Near the front of each of a drone's two booms, thin plastic fairings surround a load-bearing square tube. They need something to hold them in shape and in place.

- Datum: the tube's axis. The tube is 50 x 50 mm with 3 mm corners.
- Inside of the fairings at this station: about 51 mm to each side at axis height, 36 mm up, 43 mm down, in a full, rounded section. Upper and lower fairings are both bonded here.
- The part is threaded onto the tube from its front end and bonded.
- Rotor wash presses on the fairings with about 25 N in this area. The tube carries everything else.
- The booms are not sealed: damp gets in and drains.
- Mass this far forward should be small. The yearly need is 80.

With 25 N to carry, this is a locating piece, so I choose a light flat material that glues well on its edge and stands handling: 3 mm birch plywood, laser-cut. Balsa would be lighter still, but splits easily. It is varnished against the damp, except where adhesive has to hold.

The outer edge follows both fairings with 0.15 mm left for glue where they are narrowest. At the sides they widen forward by about 0.15 mm per mm, and the edge is cut square, so over its 3 mm the gap there grows to about 0.6 mm at the front face: the adhesive must be a thickened, gap-filling one. The square hole has 0.15 mm all round the tube, which lets the former slide along it. Below the tube about 17 mm of wood remains, and at each side about 26 mm, enough to handle without breaking. Above the tube the former is open over a width of 42 mm, so the upper fairing is held at its two shoulders. There are no screws or brackets: the 3 mm edge is the glue face.

CAD program (CadQuery, mm):

```python
"""First former."""

import math
import cadquery as cq

BOND = 0.15  # glue line
SKIRT, OVERRUN = 14, 12  # the room inside a formed shell runs on past its rim and its open ends
SPAR_R = 3
PLY_RIB = 3
BOOM_SEAM = -290
BOOM_FORM = (2.8, 4)
BACK_SKIN = 1
BELLY_SKIN = 0.6
BOOM_ROWS = [(-1420, 35, 35, 35), (-1370, 39, 35, 36), (-1300, 50, 36, 40), (-1230, 50, 37, 41), (-1100, 42, 40, 40), (-800, 41, 47, 41), (-560, 42, 56, 42), (-40, 42, 56, 42),
             (200, 42, 47, 42), (450, 42, 40, 42), (640, 47, 38, 43), (760, 60, 36, 44), (830, 59, 35, 42), (872, 44, 29, 33), (892, 25, 18, 20), (900, 8, 6, 6)]
BOOM_SPAR = 50
FORMER_X = (690, 250, BOOM_SEAM, -700)


def sin(a):
    return math.sin(math.radians(a))


def cos(a):
    return math.cos(math.radians(a))


def faired(rows, x):
    """The row at x, on curves that pass through the given rows and never overshoot them."""
    k = min(max(sum(r[0] <= x for r in rows) - 1, 0), len(rows) - 2)
    h = rows[k + 1][0] - rows[k][0]
    t, out = (x - rows[k][0]) / h, []
    for i in range(1, len(rows[0])):
        p, q, r = ((rows[j + 1][i] - rows[j][i]) / (rows[j + 1][0] - rows[j][0]) for j in (max(k - 1, 0), k, min(k + 1, len(rows) - 2)))
        m, n = (2 * a * b / (a + b) if a * b > 0 else 0 for a, b in ((p, q), (q, r)))
        a, b = rows[k][i], rows[k + 1][i]
        out.append(a + q * t * h if not 0 <= t <= 1 else (1 + 2 * t) * (1 - t) ** 2 * a + t * (1 - t) ** 2 * h * m + t * t * (3 - 2 * t) * b + t * t * (t - 1) * h * n)
    return out


class Shell:
    """The upper (way 1) or lower (way -1) half of a hollow body along x, which is open at z = 0."""

    def __init__(self, rows, way, wall, full, lean):
        self.rows, self.way, self.wall = [(r[0], r[1], r[2 if way > 0 else 3]) for r in rows], way, wall
        self.full, self.lean = full, math.tan(math.radians(lean))

    def reach(self, x, y, z):
        """Under 1 inside the body, over 1 outside."""
        half, high = faired(self.rows, x)
        s = z * self.way / high
        return (abs(y / (half - min(self.lean * high, 0.4 * half) * min(s, 1.2))) ** self.full + abs(s) ** self.full) ** (1 / self.full)

    def depth(self, x, y, z):
        """How far a point lies under the outer surface."""
        r, e = self.reach(x, y, z), 0.01
        return (1 - r) * e / max(math.hypot(self.reach(x + e, y, z) - r, self.reach(x, y + e, z) - r, self.reach(x, y, z + e) - r), 1e-12)

    def along(self, start, way, inset, far):
        """The point on a ray from inside that lies inset under the surface."""
        low, high = 0, far
        for _ in range(22):
            mid = (low + high) / 2
            low, high = (mid, high) if self.depth(*(a + mid * b for a, b in zip(start, way))) > inset else (low, mid)
        return cq.Vector(*(a + low * b for a, b in zip(start, way)))

    def section(self, x, inset, skirt):
        half, high = faired(self.rows, x)
        side = [self.along((x, 0, 0), (0, half * cos(a), self.way * high * sin(a)), inset, 1.4) for a in range(0, 91, 9)]
        points = side + [cq.Vector(p.x, -p.y, p.z) for p in side[-2::-1]]
        flare = (side[0].y - side[1].y) / abs(side[1].z) * skirt
        right = points[-1] + cq.Vector(0, -flare, -self.way * skirt)
        left = points[0] + cq.Vector(0, flare, -self.way * skirt)
        return cq.Wire.assembleEdges([
            cq.Edge.makeSpline(points, parameters=list(range(len(points)))),
            cq.Edge.makeLine(points[-1], right),
            cq.Edge.makeLine(right, left),
            cq.Edge.makeLine(left, points[0]),
        ])

    def stations(self, count=80):
        """Close together at the ends, and where the lines are steep."""
        first, last = self.rows[0][0], self.rows[-1][0]
        fine = [first + (last - first) * k / 800 for k in range(801)]
        run = [0]
        for a, b in zip(fine, fine[1:]):
            steep = max(abs(u - v) for u, v in zip(faired(self.rows, a), faired(self.rows, b)))
            run.append(run[-1] + math.hypot(b - a, 2.5 * steep))
        return [faired(list(zip(run, fine)), run[-1] * (k / count - 0.13 * sin(360 * k / count)))[0] for k in range(count + 1)]

    def inside(self, gap):
        """The room inside, with a gap to the skin, run on past the rim and the open tail."""
        first, last = self.rows[0][0], self.rows[-1][0] - self.wall
        stations = [first - OVERRUN * k / 3 for k in (3, 2, 1)] + [x for x in self.stations() if x < last - 0.5] + [last]
        return cq.Solid.makeLoft([self.section(x, self.wall + gap, SKIRT) for x in stations])


BOOM_BACK, BOOM_BELLY = Shell(BOOM_ROWS, 1, BACK_SKIN, *BOOM_FORM), Shell(BOOM_ROWS, -1, BELLY_SKIN, *BOOM_FORM)


def hit(room, start, way):
    """Where a ray from inside leaves the room."""
    start = cq.Vector(*start)
    ray = cq.Edge.makeLine(start, start + cq.Vector(*way) * 100)
    return max((v.Center() for v in ray.intersect(room).Vertices()), key=lambda p: (p - start).Length)


def boom_face(x0, x1, gap):
    """The upper and lower outline that fits inside a boom's skins from x0 to x1, as (y, z)."""
    halves = []
    for form in (BOOM_BACK, BOOM_BELLY):
        room = form.inside(gap)
        side = [min((hit(room, (x, 0, 0), (0, cos(a), form.way * sin(a))) for x in (x0, x1)), key=lambda p: math.hypot(p.y, p.z)) for a in range(0, 91, 10)]
        halves.append([(p.y, p.z) for p in side] + [(-p.y, p.z) for p in side[-2::-1]])
    return halves[0], [halves[0][-1], *halves[1][-2:0:-1], halves[0][0]]


k = 0

back, belly = boom_face(FORMER_X[k] - PLY_RIB / 2, FORMER_X[k] + PLY_RIB / 2, BOND)

spar = (
    cq.Workplane("YZ")
    .rect(BOOM_SPAR + 2 * BOND, BOOM_SPAR + 2 * BOND)
    .extrude(PLY_RIB / 2)
    .edges("|X")
    .fillet(SPAR_R)
)
slot = cq.Workplane("YZ").center(0, BOOM_SPAR - 5).rect(42, BOOM_SPAR).extrude(PLY_RIB / 2)

# half the thickness, then mirrored
result = (
    cq.Workplane("YZ")
    .spline(back, parameters=list(range(len(back))))
    .spline(belly, parameters=list(range(len(belly))))
    .wire()
    .extrude(PLY_RIB / 2)
    .cut(spar)
    .cut(slot)
    .mirror("YZ", union=True)
)
```
